Four of these go into every robot vacuum cleaner, 200,000 a year: two on the underside meet the sprung pins of a charging dock, and two on the dust bin's lid feed its fan. Each is a flat contact on a plastic wall 2.2 mm thick. The wall has two slots, 4.2 mm long and 0.52 mm wide, with centres 19.38 mm apart. The robot parks loosely, so the pins need a target of at least 17 x 14 mm. On the underside the pad lies in a recess 0.5 mm deep and must not stand out of it. It carries up to 0.9 A, a wire is soldered to it behind the wall, and it must not tarnish in household air.

A flat target with a solderable back and no separate fixings suggests stamped strip. Brass C260 bends tightly, solders well and conducts 0.9 A easily; 3 µm of nickel keeps the face from tarnishing.

The face is 19 x 16 mm, 1 mm beyond the target all round but for small reliefs at the tabs. These reach 0.2 mm into the target, but they are only 0.8 mm wide, and a wider pin bridges them. At 0.38 mm thick, and flat on the wall, the face stays 0.12 mm below the edge of the recess. A 4 mm wide tab at each end passes through its slot and is folded outward behind the wall, with 0.2 mm to spare over the 2.2 mm. One tab takes the wire.

The bends have an inner radius of 0.4 mm, about the thickness of the strip. Beside each tab the blank is relieved by 0.8 mm, and the relief runs 0.8 mm past the start of the bend, so the face stays flat and the corners don't tear. A progressive die makes blank and first bends; the final fold is made in place.

The first bend starts 0.4 mm inside the tab's inner face, but the slot's edge is only 0.07 mm inside it. On a sharp edge the bend rides and holds the face 0.17 mm off the wall, which puts it 0.05 mm out of the recess. The designers of the underside and the lid are therefore asked for a 0.5 mm chamfer on the inner edge of each slot, on the face's side. It reaches 0.17 mm past the start of the bend, so the pad lies flat. The slot's outer edge behind the wall must stay sharp: the second bend catches on it after 0.03 mm, whereas the full 0.2 mm of play would let the face hang 0.08 mm out of the recess.

The model, in build123d:

```python
"""Contact pad. The tabs are folded over once it is in place."""

from math import copysign, cos, pi, radians, sin
from build123d import *

SIDES = (1, -1)  # the pad's two ends, or the two faces of a strip
DRAFT = 0.6
PAD_SIZE = (19, 16)
PAD_T = 0.38
PAD_TAB = 4
PAD_GRIP = 2.2


def polar(r, angle, about=(0, 0)):
    return about[0] + r * cos(radians(angle)), about[1] + r * sin(radians(angle))


def poly(*corners):
    """A closed outline; a third number rounds that corner."""
    face = Face(Wire.make_polygon([c[:2] for c in corners]))
    for x, y, r in (c for c in corners if len(c) > 2):
        face = face.fillet_2d(r, [face.vertices().sort_by_distance((x, y, 0))[0]])
    return face if face.normal_at().Z > 0 else -face


def rect(x0, x1, y0, y1, r=0):
    return poly(*[(x, y, r) if r else (x, y) for x, y in ((x0, y0), (x1, y0), (x1, y1), (x0, y1))])


def oblong(size, at=(0, 0), r=0, more=0):
    return rect(at[0] - size[0] / 2 - more, at[0] + size[0] / 2 + more, at[1] - size[1] / 2 - more, at[1] + size[1] / 2 + more, r)


def prism(outline, z0, z1, draft=DRAFT, on=Plane.XY):
    """The outline at z0, drawn to z1; it narrows on the way by the draft."""
    solid = Solid.extrude(outline.face().moved(Pos(0, 0, z0)), (0, 0, z1 - z0))
    if draft:
        sides = [f for f in solid.faces() if f.bounding_box().size.Z > abs(z1 - z0) / 2]
        solid = solid.draft(sides, Plane((0, 0, z0), z_dir=(0, 0, copysign(1, z1 - z0))), draft)
    return solid.moved(on if isinstance(on, Location) else on.location)


def pad(outlines, z0, z1, draft=DRAFT, on=Plane.XY, mode=Mode.ADD):
    add([prism(o, z0, z1, draft, on) for o in (outlines if isinstance(outlines, list) else [outlines])], mode=mode)


def pocket(outlines, z0, z1, draft=DRAFT, on=Plane.XY):
    pad(outlines, z0, z1, draft, on, Mode.SUBTRACT)


ALONG_Y = Plane.XZ  # outlines in (x, z); its height is -y


def bent_strip(t, r, first, *bends):
    """The section of a strip that runs along +x on y = 0, from -first to 0, and on through bends of (angle, leg)."""
    at, way = (0, t / 2), 0
    faces = {s: [Edge.make_line((-first, (1 + s) * t / 2), (0, (1 + s) * t / 2))] for s in SIDES}
    for angle, leg in bends:
        hand = copysign(1, angle)
        centre = polar(r + t / 2, way + hand * 90, at)
        for s in SIDES:
            arc = [polar(r + (1 - hand * s) * t / 2, way - hand * 90 + angle * k / 2, centre) for k in range(3)]
            faces[s] += [Edge.make_three_point_arc(*arc), Edge.make_line(arc[2], polar(leg, way + angle, arc[2]))]
        way += angle
        at = polar(leg, way, polar(r + t / 2, way - hand * 90, centre))
    return Face(Wire(faces[1] + faces[-1] + [Edge.make_line(faces[1][k] @ u, faces[-1][k] @ u) for k, u in ((0, 0), (-1, 1))]))


PAD_BEND_R, PAD_LEG, PAD_RELIEF = 0.4, 3.8, 0.8  # the first bend needs a 0.5 chamfer on the slot's inner edge


def contact_pad(*tab):
    """Its face lies on z = 0; two tabs pass through the moulding, and the wire is soldered to one."""
    half = PAD_SIZE[0] / 2
    with BuildPart() as p:
        pad(oblong(PAD_SIZE, r=1), 0, PAD_T, 0)
        pocket([oblong((2.4, PAD_TAB + 2 * PAD_RELIEF), (s * half, 0)) for s in SIDES], 0, PAD_T, 0)
        for turn in (0, 180):
            pad(bent_strip(PAD_T, PAD_BEND_R, 2, *tab), -PAD_TAB / 2, PAD_TAB / 2, 0, Rot(0, 0, turn) * Pos(half - PAD_BEND_R, 0) * ALONG_Y.location)
    return p.part


straight = PAD_GRIP - PAD_BEND_R - 0.2

result = contact_pad((90, straight), (-90, PAD_LEG - straight - pi / 2 * (PAD_BEND_R + PAD_T / 2)))
```
